- Job: carry the winding, core and pins of a 250 V switch-mode transformer, standing on a board. 500,000 a year.
- Datum: the core's upright axis and the board's top face.
- ETD 29 core halves enter from above and below: leg up to 9.8 mm; window at least 22.0 mm across, 21.4 mm high; back up to 30.6 x 9.8 mm, long side parallel to the pin rows; each half 15.8 mm high.
- 14 pins, 0.8 mm square, pressed up from below: two rows of seven, pitch 5.08 mm, rows 20.32 mm apart. Top ends 8.2 mm above the board, with barbs up to 0.96 mm across. Each holds 20 N.
- Spring clips, 8 mm wide with a 5 mm window, hook on at both ends, above and below; 40 N a hook.
- Leads up to 1.2 mm run to the pins, wrapped within 3 mm above the board.
- Bare pin to core: 8 mm.
- 180 °C, UL 94 V-0. Pin 1 identifiable.

Heat and flame rating point to PPS-GF40, injection moulded with halves opening along the tube and a slide toward each pin row.

The spool is 21.0 mm long and 21.6 mm across, so it clears the core window by 0.4 mm both ways. The bore is 10.0 mm at its waist and opens toward both mouths, which keeps the tube wall above 0.8 mm.

Frames of 31 x 10.2 mm guide the core's back. Their posts stand 9.2 mm apart for the clip, and 4.2 mm catches enter its window. Coves of 0.5 mm ease the notch where the upper frame leaves the flange.

Slots at two depths let leads leave at the winding's lower end, then run between separate pin blocks. Each block has a blind hole 0.76 mm square and 4.7 mm deep, tight on the pin, with its floor as the stop. The long walls reach below the core to give about 9 mm from pin to ferrite. Feet hold the blocks 3.5 mm up for the wraps. One chamfered post marks pin 1.

The part in build123d (millimetres):

```python
"""Body. z = 0 is at the tips of the pins, 3.8 mm below the board's top face; the core's axis is x = y = 0."""

from math import radians, tan
from build123d import *

DRAFT, EDGE_R, CORNER_R = 0.5, 0.2, 0.25
PINS_A_ROW, PITCH, ROWS_APART = 7, 5.08, 20.32
PIN_TAIL = 3.8
HOLE_SIDE, HOLE_DEEP, HOLE_LEAD = 0.76, 4.7, 0.2  # blind and square, 0.04 tight on the pin past the lead-in
BORE, TUBE_D = 10, 11.8  # the bore at its narrowest
FLANGE_D, FLANGE_THICK, SPOOL_LONG = 21.6, 0.9, 21
SLOT_WIDE, SLOT_PITCH, SLOT_DEPTHS = 1.6, 3.4, (3.1, 5.6, 5.6, 5.6, 3.1)
COMB_WIDE, COMB_DROP, TIP_R = 18.8, 0.7, 0.6
WINDOW_WIDE, WINDOW_LONG = 10.2, 31
FRAME_WIDE, FRAME_LONG, FRAME_HIGH = 12.4, 34.6, 5
END_WALL, POST_WIDE = 0.9, 1.6
COVE_R = 0.5  # where the upper frame leaves the flange's rim and carries the clips' pull
MARK_X, MARK_Y, MARK_Z = 1.5, 1.2, 0.6  # chamfer on the corner post at pin 1
CATCH_WIDE, CATCH_LAND, CATCH_ANGLE = 4.2, 0.3, 40
BASE_WIDE, SKIRT_HIGH = 24, 10
BLOCK_WIDE, BLOCK_HIGH = 3, 6
FOOT_LONG, FOOT_HIGH = 3.7, 3.5
Z_BLOCK = PIN_TAIL + FOOT_HIGH
Z_LOWER = Z_BLOCK + SKIRT_HIGH
Z_MIDDLE = Z_LOWER + SPOOL_LONG / 2
Z_UPPER = Z_LOWER + SPOOL_LONG
WALL_X = (WINDOW_WIDE + FRAME_WIDE) / 4  # middle of a long wall


def frame(side_high):
    """A core frame that rises from z = 0, with two posts and a catch for the spring clip at each end."""
    inner, outer, tip = WINDOW_LONG / 2, WINDOW_LONG / 2 + END_WALL, FRAME_LONG / 2
    with BuildPart() as walls:
        with BuildSketch():
            Rectangle(FRAME_WIDE, FRAME_LONG)
            Rectangle(WINDOW_WIDE, WINDOW_LONG, mode=Mode.SUBTRACT)
            Rectangle(FRAME_WIDE - 2 * POST_WIDE, FRAME_LONG, mode=Mode.SUBTRACT)
        extrude(amount=side_high)
        with BuildSketch(), GridLocations(0, inner + outer, 1, 2):
            Rectangle(WINDOW_WIDE, END_WALL)
        extrude(amount=FRAME_HIGH)
        inside = walls.edges().filter_by(Axis.Z).filter_by_position(Axis.Y, -inner, inner).group_by(Axis.X)
        fillet(inside[0] + inside[-1], CORNER_R)
        draft(walls.faces().filter_by(Plane.XY, reverse=True), Plane.XY, DRAFT)
        with BuildSketch(Plane.YZ):
            root = (inner + outer) / 2
            rise = (tip - root) / tan(radians(CATCH_ANGLE))
            Polygon((root, 0), (tip, 0), (tip, CATCH_LAND), (root, CATCH_LAND + rise), align=None)
            mirror(about=Plane.YZ)
        extrude(amount=CATCH_WIDE / 2, both=True)
    return walls.part


def lower_flange():
    """One half, with its comb; z = 0 is the underside of the disc. Drafted for the slide that leaves along +x."""
    with BuildPart() as flange:
        with BuildSketch():
            Circle(FLANGE_D / 2)
            Rectangle(BASE_WIDE, COMB_WIDE)
            split(bisect_by=Plane.YZ)
        extrude(amount=FLANGE_THICK)
        with Locations((WALL_X, 0, 0)):
            Box(BASE_WIDE / 2 - WALL_X, COMB_WIDE, COMB_DROP, align=(Align.MIN, Align.CENTER, Align.MAX))
        for place, deep in zip(GridLocations(0, SLOT_PITCH, 1, len(SLOT_DEPTHS)), SLOT_DEPTHS):
            with Locations(Pos(X=BASE_WIDE / 2) * place):
                Box(2 * deep, SLOT_WIDE, 2 * FLANGE_THICK, mode=Mode.SUBTRACT)
        flats = flange.faces().filter_by(Plane.XY).sort_by(Axis.Z)
        draft([flats[0], flats[-1], *flange.faces().filter_by(Plane.XZ)], Plane.YZ, DRAFT)
        fillet(flange.edges().group_by(Axis.X)[-1].group_by(Axis.Z)[-1], TIP_R)
        # The rim, the fingers and the roots of the slots are rounded to spare the wire's enamel
        top = flange.faces().sort_by(SortBy.AREA)[-1]
        roots = flange.faces().filter_by(Plane.YZ).filter_by_position(Axis.X, FRAME_WIDE / 2, BASE_WIDE / 2 - TIP_R)
        fillet(top.edges().filter_by(Axis.Y, reverse=True) + roots.edges().filter_by(Axis.Y), EDGE_R)
    return flange.part


def upper_flange():
    """One half; z = 0 is its top. Drafted for the slide that leaves along +x."""
    with BuildPart() as flange:
        Cylinder(FLANGE_D / 2, FLANGE_THICK, align=(Align.CENTER, Align.CENTER, Align.MAX))
        split(bisect_by=Plane.YZ)
        draft(flange.faces().sort_by(Axis.Z)[0], Plane.YZ, DRAFT)
        fillet(flange.edges().filter_by(GeomType.ELLIPSE), EDGE_R)
    return flange.part


def coves():
    """Blend the upper flange's rim into the undersides of the long walls; z = 0 is the flange's top."""
    with BuildPart() as blends:
        with BuildSketch(Plane.XZ), Locations((FLANGE_D / 2 + COVE_R, -COVE_R)):
            Rectangle(2 * COVE_R, COVE_R, align=(Align.MAX, Align.MIN))
            Circle(COVE_R, mode=Mode.SUBTRACT)
        revolve()
        with BuildSketch():
            Rectangle(FRAME_WIDE, FRAME_LONG)
            Rectangle(WINDOW_WIDE, FRAME_LONG, mode=Mode.SUBTRACT)
        extrude(amount=-COVE_R, mode=Mode.INTERSECT)
    return blends.part


def pin_block():
    """Stands out from the long wall along +x; z = 0 is its underside."""
    with BuildPart() as block:
        with Locations((WALL_X, 0, 0)):
            Box(BASE_WIDE / 2 - WALL_X, BLOCK_WIDE, BLOCK_HIGH, align=(Align.MIN, Align.CENTER, Align.MIN))
        draft([block.faces().sort_by(Axis.Z)[-1], *block.faces().filter_by(Plane.XZ)], Plane.YZ.offset(WALL_X), DRAFT)
        fillet(block.edges() - block.faces().sort_by(Axis.X)[0].edges(), EDGE_R)
        # Hole for the pin, and its lead-in
        with BuildSketch(), Locations((ROWS_APART / 2, 0)):
            Rectangle(HOLE_SIDE, HOLE_SIDE)
        extrude(amount=HOLE_DEEP, mode=Mode.SUBTRACT)
        chamfer(block.faces().sort_by(Axis.Z)[0].inner_wires().edges(), HOLE_LEAD)
    return block.part


with BuildPart() as body:
    # Flanges and tube
    add(Pos(Z=Z_LOWER) * lower_flange())
    add(Pos(Z=Z_UPPER) * upper_flange())
    mirror(about=Plane.YZ)
    with Locations((0, 0, Z_MIDDLE)):
        Cylinder(TUBE_D / 2, SPOOL_LONG)
    fillet(body.edges(Select.LAST).filter_by(GeomType.ELLIPSE), CORNER_R)
    # Bore, right through and drafted both ways from the middle
    with BuildSketch(Plane.XZ):
        waist, mouth = BORE / 2, BORE / 2 + SPOOL_LONG / 2 * tan(radians(DRAFT))
        Polygon((0, Z_LOWER), (mouth, Z_LOWER), (waist, Z_MIDDLE), (mouth, Z_UPPER), (0, Z_UPPER), align=None)
    revolve(mode=Mode.SUBTRACT)
    # Frames; the upper one blends into its flange and has a rounded top
    add(Pos(Z=Z_UPPER) * frame(FRAME_HIGH))
    roots = body.edges().filter_by(Axis.Y).group_by(Axis.Z)[-2].filter_by_position(Axis.Y, -1, 1).sort_by(Axis.X)
    fillet([roots[0], roots[-1]], EDGE_R)
    fillet(body.edges().group_by(Axis.Z)[-1], EDGE_R)
    add(Pos(Z=Z_UPPER) * coves())
    add(Pos(Z=Z_LOWER) * Rot(X=180) * frame(SKIRT_HIGH + FOOT_HIGH))
    # Two rows of pin blocks
    with Locations((0, 0, Z_BLOCK)), PolarLocations(0, 2), GridLocations(0, PITCH, 1, PINS_A_ROW):
        add(pin_block())
    fillet(body.edges(Select.NEW).filter_by_position(Axis.Z, Z_BLOCK + EDGE_R, Z_LOWER), CORNER_R)
    # Below the blocks, the long walls are cut away between the four feet
    with BuildSketch(Plane.YZ), Locations((0, PIN_TAIL)):
        Trapezoid(FRAME_LONG - 2 * FOOT_LONG, FOOT_HIGH, 90 - DRAFT, align=(Align.CENTER, Align.MIN))
    extrude(amount=FRAME_WIDE, both=True, mode=Mode.SUBTRACT)
    # Pin 1 mark: a facet across the post's upper corner
    corner = Vector(-FRAME_WIDE / 2, FRAME_LONG / 2, Z_LOWER)
    with BuildSketch(Plane(corner + (MARK_X, 0, 0), z_dir=(-1 / MARK_X, 1 / MARK_Y, 1 / MARK_Z))):
        Circle(2 * POST_WIDE)
    extrude(amount=MARK_Z, mode=Mode.SUBTRACT)

result = body.part
```
